Design the shaft of a small outrunner motor that drives a propeller directly. Heights are from the lower face of the lower bearing.

- Two ball bearings, 4 mm bore and 4 mm wide, start at 0 and 8.2 mm. Their inner rings, 5.6 mm outside, must slide on by hand.
- The rotor's cap has a 5.00 mm bore from 13.5 to 16.2 mm, and is pressed on from above against a stop.
- The propeller, 5 mm bore, fills 16.2 to 23.0 mm. It must run true.
- An M5 x 0.8 lock nut, 5.8 mm high, sits on the propeller.
- Below the lower bearing come a 0.5 mm washer, an O-ring squeezed to 0.75 mm and an M2.5 x 4 screw that closes the end.
- Thrust pulls the shaft up with 17 N. Speed reaches 40,000 rpm.
- Dusty outdoor air; 8,000 a year.

Sliding bearing rings would fret a soft shaft, and outdoor air would rust a plain steel one. Stainless 420 can be hardened, so the shaft is turned, hardened, and then ground on its fits.

From below, the journal is 3.99 mm for the bearings. A 5.4 mm shoulder starts at 12.2 mm and bears on the upper inner ring only, since that ring is 5.6 mm across. Above it a 7 mm collar, 0.9 mm thick, stops the cap at 13.5 mm. The cap's seat is 5.02 mm, a press fit in 5.00 mm. This seat alone keeps the shaft from turning with the lock nut. A plain one grips about 1.3 N·m at a friction of 0.1, but the nut can drag with 1.6 N·m before it even clamps. So the seat has a straight knurl beside the collar, 1.5 mm long and 5.1 mm across, rolled before hardening. Its 32 teeth bite 0.05 mm deep into the aluminium cap, over the 1.2 mm that the chamfer of the cap's bore leaves them. At 500 N/mm², about the yield of 7075-T6, and a radius of 2.5 mm they hold 32 × 0.05 × 1.2 × 500 × 2.5 = 2,400 N·mm, or 2.4 N·m. The ground 1.2 mm above the knurl centres the cap.

The propeller centres on a 4.98 mm land. The M5 thread starts at 22.5 mm, just inside the hub, so the nut can clamp it fully. A 3.9 mm relief lets the threading tool run out.

The lower end stops 1.25 mm below the bearing. That is the washer plus the squeezed O-ring, so the end screw sets the squeeze when it seats. A 2.5 mm hole in the top takes out a little weight.

The part in CadQuery (millimetres):

```python
"""Motor shaft. z = 0 lies 2.2 mm below the lower face of the lower bearing."""

import math
import cadquery as cq

BEARING_BORE = 4
BEARING_W = 4
JOURNAL_D = BEARING_BORE - 0.01
LOW_BEARING_Z, TOP_BEARING_Z = 2.2, 10.4
TUBE_TOP = TOP_BEARING_Z + BEARING_W
CAP_UNDER = 15.7
PROP_SEAT_Z = 18.4
SHAFT_D = 5
SHAFT_TOP = 32.2
SHAFT_HOLLOW = 2.5
SHAFT_HOLLOW_DEEP = 6.5
SHAFT_FIT, PROP_FIT, COLLAR_D, COLLAR_Z, SHOULDER_D = 5.02, 4.98, 7, 14.8, 5.4
SHAFT_KNURL, KNURL_D, KNURL_TEETH, KNURL_DEEP = 1.5, 5.1, 32, 0.2  # straight knurl on the cap's seat: it holds the shaft while the lock nut is turned
THREAD_Z, RELIEF_W, RELIEF_D = 24.7, 1.5, 3.9
END_SCREW = 2.5
END_PITCH = 0.45
END_THREAD = 5
END_DRILLED = 6.5
WASHER_T = 0.5
O_RING_CORD, O_RING_SQUEEZE = 1, 0.25
SHAFT_END = LOW_BEARING_Z - WASHER_T - O_RING_CORD + O_RING_SQUEEZE


def turned(profile):
    """A solid about z from its half section (radius, z)."""
    return cq.Workplane("XZ").polyline(profile).close().revolve(360, (0, 0, 0), (0, 1, 0))


def drilled(d, deep):
    """The room that a 140 degree drill leaves, down from z = 0."""
    return turned([(0, 0), (d / 2, 0), (d / 2, -deep), (0, -deep - d / 2 * math.tan(math.radians(20)))])


journal, knurl, fit, pilot, thread = JOURNAL_D / 2, KNURL_D / 2, SHAFT_FIT / 2, PROP_FIT / 2, SHAFT_D / 2
shaft = turned([(0, SHAFT_END), (journal - 0.2, SHAFT_END), (journal, SHAFT_END + 0.2), (journal, TUBE_TOP), (SHOULDER_D / 2, TUBE_TOP), (SHOULDER_D / 2, COLLAR_Z),
                (COLLAR_D / 2, COLLAR_Z), (COLLAR_D / 2, CAP_UNDER), (knurl, CAP_UNDER), (knurl, CAP_UNDER + SHAFT_KNURL),
                (fit, CAP_UNDER + SHAFT_KNURL), (fit, PROP_SEAT_Z), (pilot, PROP_SEAT_Z),
                (pilot, THREAD_Z - RELIEF_W - 0.2), (pilot - 0.2, THREAD_Z - RELIEF_W), (RELIEF_D / 2, THREAD_Z - RELIEF_W),
                (RELIEF_D / 2, THREAD_Z), (thread, THREAD_Z), (thread, SHAFT_TOP - 0.5), (thread - 0.5, SHAFT_TOP), (0, SHAFT_TOP)])
grooves = (
    cq.Workplane("XY", origin=(0, 0, CAP_UNDER))
    .polarArray(knurl, 0, 360, KNURL_TEETH)
    .polygon(4, 2 * KNURL_DEEP)  # 90 degree grooves between the knurl's teeth
    .extrude(SHAFT_KNURL)
)
end_drill = drilled(END_SCREW - END_PITCH, END_DRILLED).rotate((0, 0, 0), (1, 0, 0), 180).translate((0, 0, SHAFT_END))
end_thread = cq.Workplane("XY", origin=(0, 0, SHAFT_END)).circle(END_SCREW / 2).extrude(END_THREAD)

result = (
    shaft.cut(grooves)
    .cut(drilled(SHAFT_HOLLOW, SHAFT_HOLLOW_DEEP).translate((0, 0, SHAFT_TOP)))
    .cut(end_drill)
    .cut(end_thread)
)
```
